On a small drone, M2 screws that hold the frame together also hold printed plastic parts by their eyes, and plastic under a tight screw creeps. This part carries the screw's preload, about 300 N, from the head to the frame plate, and keeps the eye in its place. The eye is 2.3 mm thick with a 4.0 mm hole; in some places it lies at the bottom of a recess 5.0 mm across. The screw head is 3.5 mm across. Eight go into each craft, which makes 4,000 a year.

The 3.5 mm head would drop through the 4.0 mm hole, so the part needs a flange as well as a sleeve. The sleeve is 3.8 mm across and 2.3 mm long, exactly the eye's thickness. The flange, 4.8 mm across and 0.5 mm thick, then lies on a 2.3 mm eye without squeezing it and still enters the 5.0 mm recess. That leaves nothing for the print's error: an eye 0.1 mm too thick can hold the sleeve off the plate, take the preload through the flange and creep until the screw is loose. So 2.3 mm is the most an eye may measure. Each is tried with a bush before assembly, and where the plain end does not come flush with the eye's underside, the flange's seat is cut down with a 5 mm piloted counterbore until it does.

With a 2.2 mm bore the sleeve's chamfered end has 5.3 mm² of metal: 300 N / 5.3 mm² = 57 MPa, little for aluminium 7075-T6. At 4,000 a year it is turned, drilled and parted from bar in one chucking, then tumbled and anodised. A 0.2 mm chamfer on the plain end leads it into the eye.

The model, in CadQuery:

```python
"""Eye bush."""

import cadquery as cq

CLEAR = 2.2
BUSH_D = 3.8
BUSH_H = 2.8
BUSH_FLANGE_D = 4.8
BUSH_FLANGE_H = 0.5
EYE_T = BUSH_H - BUSH_FLANGE_H
EDGE = 0.2

result = (
    cq.Workplane("XY")
    .circle(BUSH_D / 2)
    .extrude(EYE_T)
    .faces("<Z")
    .edges()
    .chamfer(EDGE)
    .faces(">Z")
    .workplane()
    .circle(BUSH_FLANGE_D / 2)
    .extrude(BUSH_FLANGE_H)
    .faces(">Z")
    .workplane()
    .hole(CLEAR)
)
```
